- Where a worm shaft leaves its gearbox, this part closes the housing, backs up the upper bearing and centres the column that carries the motor.
- Datum: the housing's top face. Its hole is threaded M24 x 1.5 for 8.5 mm, then 22.5 mm wide down to 11 mm.
- Bearing: 22 mm outside, top face 11 mm below the datum. Only its outer ring, from 18.5 mm outward, may be touched; the shield inside that lies 0.3 mm lower. End play is set at the other bearing.
- Shaft: 8 mm, turning at up to 450 rpm through the middle.
- Column: 22 mm bore, standing on the datum. Below 3.5 mm its bore is 29 mm. One radial M5 screw, 13 mm up, must hold it at any angle.
- A nylon-tipped M4 screw in the housing presses on the thread 4 mm below the datum.
- Thrust: 9 N m at the worm wheel while the gate seats / 37.6 mm = 239 N.
- Air, 10 to 60 °C.
- Make 300 yearly.

Bearing, housing and column share one axis here, so a single turned piece in 304 serves all three.

Its 28 mm collar stops on the housing, which puts the nose exactly 11 mm down, against the bearing. A 2.6 mm relief under the collar removes the thread's run-out, so the collar seats flat. The nose is 21.5 mm outside with a 17 mm recess. It presses on the outer ring only, as the bearing's shield lies 0.3 mm lower. A 10 mm bore clears the turning shaft by 1 mm all round.

Above the collar a 21.95 mm spigot, reaching 22 mm up, centres the column. The collar is 3 mm high and fits inside the column's wider mouth, so the column stands on the housing and not on the gland.

The column's screw bears in a groove 5.4 mm wide and 1 mm deep. It runs all round, so the gland's final angle does not matter, and the screw's marks cannot jam the column on the spigot. A 4 mm radial hole takes a hook spanner and is covered once the column is on.

The model, in build123d:

```python
"""Worm gland. Holds the upper bearing. A hook spanner tightens it, and the column's screw bears in its groove at any angle"""

from build123d import *

BOX_H = 94
WORM_BEARING = (8, 22, 7)
WORM_SEAT = 29
PLUG_D = 24
PLUG_THREAD = 8
PLUG_L = BOX_H / 2 - WORM_SEAT - WORM_BEARING[2]
COLUMN_SCREW = 13
GLAND_D = 28
GLAND_COLLAR = 3
GLAND_L = 22
COLUMN_BORE = 22
UNDER = (Align.CENTER, Align.CENTER, Align.MAX)
DOWN = (90, 0, 0)
FLIP = (180, 0, 0)


def section(outside, inside=None):
    """The half section of a turned piece."""
    inside = inside or [(0, outside[0][1]), (0, outside[-1][1])]
    with BuildSketch(Plane.XZ) as sketch:
        with BuildLine():
            Polyline([(d / 2, z) for d, z in outside + inside[::-1]], close=True)
        make_face()
    return sketch.sketch


def bore(d, depth):
    Cylinder(d / 2, depth, align=UNDER, mode=Mode.SUBTRACT)


def groove(root, z, width, mouth):
    """The section of a square groove, between two diameters."""
    return section([(max(root, mouth), z + i * width / 2) for i in (-1, 1)], [(min(root, mouth), z + i * width / 2) for i in (-1, 1)])


PLUG_NOSE = [(21.5, -PLUG_L), (21.5, -PLUG_THREAD), (PLUG_D - 2, -PLUG_THREAD), (PLUG_D, 1 - PLUG_THREAD)]
PLUG_RECESS = 17
GLAND_OUTSIDE = PLUG_NOSE + [(PLUG_D, 0), (GLAND_D, 0), (GLAND_D, GLAND_COLLAR), (COLUMN_BORE - 0.05, GLAND_COLLAR),
                             (COLUMN_BORE - 0.05, GLAND_L - 1), (COLUMN_BORE - 2, GLAND_L)]
GLAND_RELIEF, GLAND_GROOVE, GLAND_HOOK = (22, -1.3, 2.6), (20, COLUMN_SCREW, 5.4), 6.5

with BuildPart() as part:
    revolve(section(GLAND_OUTSIDE))
    revolve(groove(*GLAND_RELIEF, PLUG_D), mode=Mode.SUBTRACT)
    revolve(groove(*GLAND_GROOVE, COLUMN_BORE), mode=Mode.SUBTRACT)
    with Locations(Location((0, 0, -PLUG_L), FLIP)):
        bore(PLUG_RECESS, 2)
        bore(10, PLUG_L + GLAND_L)
    with Locations(Location((0, -COLUMN_BORE / 2, GLAND_HOOK), DOWN)):
        bore(4, COLUMN_BORE / 2)

result = part.part
```
